A robot's upper arm has a flat outer face with openings to its wiring. This cover closes them against coolant and carries an outside hose. Positions are (x, z) in mm: x forward from the shoulder axis, z along the arm.

- Close two 76 mm hand holes at (0, 310) and (0, 590), and the front of a recess of 69 mm radius round (0, 790). A wall up to 7 mm thick, flush with the flat face, crosses the recess just in front of the line from (−63, 700) to (−26, 880); behind it the recess stays open.
- Leave a grease plug with a 14 mm head at (−56, 801) free.
- The flat face runs at least from x = −65 to 75; its upper end is round, with a radius of 92.8 mm about (0, 790). The next cover ends at z = 221.
- The arm has M5 threads at (54, 246), (−10, 246), (54, 690), (−10, 690), (54, 728), (50, 848) and (22, 866).
- Three hose holders, each with one M5 screw reaching 7 mm in, sit outside at (−44, 244), (−44, 684) and (−14, 858).
- An earth screw at (−30, 262) stands 7 mm proud, with its wire above it.
- 1,500 a year.

The cover has to be a long, shallow tray with thick places for screws and holders. Sand casting in A356 gives both in one piece, and only the joint face needs milling.

The tray is 26 mm deep with 4 mm walls, which leaves 22 mm inside for the earth wire. Its sides lean in by 3° so that the pattern draws, and a bevel about 8 mm high runs round the top. It spans x = −63 to 72, just inside the arm's flat, and starts at z = 223, 2 mm from its neighbour. The upper rear edge slants from (−63, 700) to (−26, 880) and so passes about 6 mm clear of the grease plug's head.

Liquid gasket seals the joint. The upper front corner lies at (36, 876), which keeps the rim's full width of 4 mm there on the flat. At (36, 880), level with the rear corner, it would stand 3.4 mm out over the arm's round end and leave only 0.6 mm of the rim on the flat.

Seven posts, 12 mm across at the joint, carry the screws straight down to the arm, so that tightening doesn't bend the roof. The heads sit in counterbores, up to 4 mm below the surface. Under each hose holder a boss thickens the roof to 9 mm, since 4 mm would hold only five turns of M5.

The model, in FreeCAD:

```python
"""Upper arm cover. x and z are as in the brief; y points out of the arm, whose flat face lies at y = 160."""

import math
import FreeCAD as App
import Part
from FreeCAD import Vector

LEFT = Vector(0, 1, 0)
RIGHT = Vector(0, -1, 0)
DRAFT = 1.5
COVER_WALL = 4
ARM_OUT = 160
ARM_COVER_DEPTH, ARM_COVER_BEVEL, ARM_SEAM = 26, 9, 222
UPPER_COVER = [(-63, ARM_SEAM + 1), (72, ARM_SEAM + 1), (72, 838), (36, 876), (-26, 880), (-63, 700)]  # the rim stays on the arm's round end
PITCH = 0.8
CLEARANCE = 5.5
COUNTERBORE = 10


def rod(at, way, diameter, length, draft=0):
    """A round boss or bore from a point; with draft it widens along way."""
    if not draft:
        return Part.makeCylinder(diameter / 2, length, at, way)
    return Part.makeCone(diameter / 2, diameter / 2 + length * math.tan(math.radians(draft)), length, at, way)


def walls(corners, y, draft):
    """The facets that stand on an anticlockwise outline at y and lean inward as y grows."""
    facets = []
    for a, b in zip(corners, corners[1:] + corners[:1]):
        out = Vector(b[1] - a[1], 0, a[0] - b[0]).normalize()
        facets.append((Vector(a[0], y, a[1]), out + LEFT * math.tan(math.radians(draft))))
    return facets


def trim(body, at, way, distance=0):
    """Cuts off what lies beyond the plane through a point that looks along way, moved by distance."""
    normal = Vector(way).normalize()
    beyond = Part.makeBox(6000, 6000, 6000, Vector(-3000, -3000, 0))
    beyond.Placement = App.Placement(at + normal * distance, App.Rotation(Vector(0, 0, 1), normal))
    return body.cut(beyond).Solids[0]


def faceted(facets, radius, wall, open_at):
    """The body inside facets (a point, the way out) with rounded edges; with wall, the room in it. It is cut square at open_at."""
    body = Part.makeBox(2000, 2000, 2000, Vector(-1000, -1000, -1000))
    for at, way in facets:
        body = trim(body, at, way, -radius)
    for at, way in open_at:
        body = trim(body, at, way, 3 * radius)
    body = body.makeOffsetShape(radius - wall, 1e-4, inter=True, join=0)
    for at, way in open_at:
        body = trim(body, at, way)
    return body


def tray(corners, y, depth, bevel, wall=0):
    """A cover that stands on the side plane at y, with a bevel round its top."""
    facets = walls(corners, y, 2 * DRAFT) + walls(corners, y + depth - bevel, 40) + [(Vector(0, y + depth, 0), LEFT)]
    return faceted(facets, COVER_WALL + 3, wall, [(Vector(0, y, 0), RIGHT)])


def on_side(y, spots):
    return [Vector(x, y, z) for x, z in spots]


UPPER_COVER_BOLTS = on_side(ARM_OUT, [(54, 246), (-10, 246), (54, 690), (-10, 690), (54, 728), (50, 848), (22, 866)])
BOLT_GRIP = 17
ARM_HOLDERS = on_side(ARM_OUT + ARM_COVER_DEPTH, [(-44, 244), (-44, 684), (-14, 858)])


def cover_blank(corners, y, depth, bevel, bolts, holders):
    room = tray(corners, y, depth, bevel, COVER_WALL)
    bosses = [rod(at, LEFT, 12, depth, 2 * DRAFT) for at in bolts]
    bosses += [rod(at - LEFT * 9, LEFT, 12, 9, 2 * DRAFT) for at in holders]
    for boss in bosses:
        room = room.cut(boss)
    return tray(corners, y, depth, bevel).cut(room).removeSplitter()


piece = cover_blank(UPPER_COVER, ARM_OUT, ARM_COVER_DEPTH, ARM_COVER_BEVEL, UPPER_COVER_BOLTS, ARM_HOLDERS)

# Clearance holes, with a counterbore over them
for at in UPPER_COVER_BOLTS:
    seat = at + LEFT * BOLT_GRIP
    piece = piece.cut(rod(seat, LEFT, COUNTERBORE, 10))
    piece = piece.cut(rod(seat, RIGHT, CLEARANCE, BOLT_GRIP + 0.2))

# M5 threads, right through their bosses
for at in ARM_HOLDERS:
    piece = piece.cut(rod(at, RIGHT, 5, 9 + 2 * PITCH))

result = piece
Part.show(result)
```
